The back half of a delivery robot's base needs a painted cover that one person can take off while the cargo body, 230 mm above the floor, stays in place. Datum is the base's middle at floor level. The cover rests on a plate whose top is 193 mm up, and meets a front cover at the middle. A black neck rises through its top to 229 mm up, where it is 213 mm each side of the middle as far as 128 mm back, narrowing to 60 mm each side at 170 mm back, with corners rounded to 30 mm. It tapers downward, and 196 mm up it is at least 2 mm smaller all round. Four upright brackets with M4 threads stand behind it, 168 mm up: two face back at x ±80, two face sideways 60 mm behind the middle. Four M16 units pass through the back, at x ±140, 147 mm up, and x ±40, 115 mm up. Below, a bumper's top is 48 mm up; it reaches 276 mm back and 255 mm sideways, can be pressed in 5 mm, and must stay outermost. 300 a year.

The body blocks any lift, so the cover has to slide off backward. Its top is therefore cut out for the neck right up to the joint at the middle, and all four screws go in level, through 5.5 mm holes that leave room to set the joint.

At 300 a year a large shell is best vacuum-formed, here from 6 mm ABS, then routed, drilled and painted. Formed as one tub with the front cover, 165 mm deep with the 20 mm rim that is cut off, the sheet about doubles its area, so the wall ends up 3 mm thick on average. The walls lean in by 3.2 degrees to leave the mould, and the upper edge has a 12 mm radius so the sheet thins less there.

The lower edge is 51 mm up, 3 mm above the bumper. There the cover reaches 270 mm back and 246 mm sideways, so even a pressed bumper still stands 1 mm proud at the back. The M16 units get 16.25 mm holes, drilled square to the bowed face.

The part in CadQuery (millimetres):

```python
"""Rear cover. The origin is the base's middle at floor level. The cover is drawn with its outside toward -y, the robot's front; half a turn about z puts it at the back."""

import math
import cadquery as cq

wall, trim = 3, 20  # formed ABS covers, and the rim that is cut off the base's
seam = 1
base_half, base_nose, base_bow, base_round = 248, 272, 620, 125
cover_z, cover_top, cover_inset, cover_draft, cover_round = 51, 196, 2, 3.2, 12
sonar_x, sonar_z = 140, 147
socket_x = 40
socket_z = 115
button_hole = 16.25
neck_half = 213
neck_y = 170
neck_side_y = 128
lug_z = 168
lug_rear_x = 80
lug_side_y = 60
sides = (-1, 1)


def sin(degrees):
    return math.sin(math.radians(degrees))


def cos(degrees):
    return math.cos(math.radians(degrees))


def tan(degrees):
    return math.tan(math.radians(degrees))


def mirrored(half):
    """A path or outline on the +x side, completed by its mirror image."""
    return [*half, *[(-x, y) for x, y in half[::-1]]]


def facet(point, heading, tilt=0):
    """A face through point, whose outside looks toward heading (0 is the front, 90 is +x) and is raised by tilt."""
    return cq.Plane(
        origin=point,
        xDir=(cos(heading), sin(heading), 0),
        normal=(sin(heading) * cos(tilt), -cos(heading) * cos(tilt), sin(tilt)),
    )


def base_plan(inset):
    """Bowed front and back, straight sides and round corners."""
    plan = cq.Sketch().rect(2 * (base_half - inset), 4 * base_nose)
    for s in sides:
        plan = plan.push([(0, s * (base_bow - base_nose))]).circle(base_bow - inset, mode="i")
    return plan.reset().vertices().fillet(base_round - inset).reset()


def tub(z, top, start, draft, radius, inset):
    """A drafted body on the base's plan, start inside that plan at height z, with its upper edge rounded."""
    plan = base_plan(start + inset / cos(draft) - trim * tan(draft))
    return (
        cq.Workplane("XY", origin=(0, 0, z - trim))
        .placeSketch(plan)
        .extrude(top - inset - z + trim, taper=draft)
        .faces(">Z")
        .edges()
        .fillet(radius - inset)
    )


def cover_body(inset):
    return tub(cover_z, cover_top, cover_inset, cover_draft, cover_round, inset)


def on_cover(x, z):
    """The place on the cover's bowed face, as drawn toward -y, at x and z, with its z axis pointing out of the cover."""
    radius = base_bow - cover_inset - (z - cover_z) * tan(cover_draft)
    heading = math.degrees(math.asin(x / radius))
    return facet((x, base_bow - base_nose - radius * cos(heading), z), heading, cover_draft)


def holes(body, places, d):
    """Flat-ended holes through the wall of body, from the faces at places."""
    for place in places:
        body = body.cut(cq.Workplane(place).workplane(offset=1).circle(d / 2).extrude(-(wall + 2)))
    return body


lug_side_x = base_half - cover_inset - (lug_z - cover_z) * tan(cover_draft)
lug_places = [
    *[on_cover(s * lug_rear_x, lug_z) for s in sides],
    *[facet((s * lug_side_x, -lug_side_y, lug_z), 90 * s, cover_draft) for s in sides],
]


def cover_opening():
    """What is routed out of a base cover's top: the room of the neck."""
    return (
        cq.Workplane("XY", origin=(0, 0, cover_top - wall))
        .polyline(mirrored([(60, -neck_y), (neck_half, -neck_side_y), (neck_half, neck_side_y), (60, neck_y)]))
        .close()
        .extrude(wall)
        .edges("|Z")
        .fillet(30)
    )


def make_rear_cover():
    room = (
        cq.Workplane("XY")
        .box(600, 300, 200, centered=(True, False, False))
        .translate((0, -300 - seam / 2, cover_z))
    )
    cover = cover_body(0).cut(cover_body(wall)).intersect(room).cut(cover_opening())
    cover = holes(cover, [on_cover(s * sonar_x, sonar_z) for s in sides], button_hole)
    cover = holes(cover, lug_places, 5.5)
    return holes(cover, [on_cover(s * socket_x, socket_z) for s in sides], button_hole)


result = make_rear_cover()
```
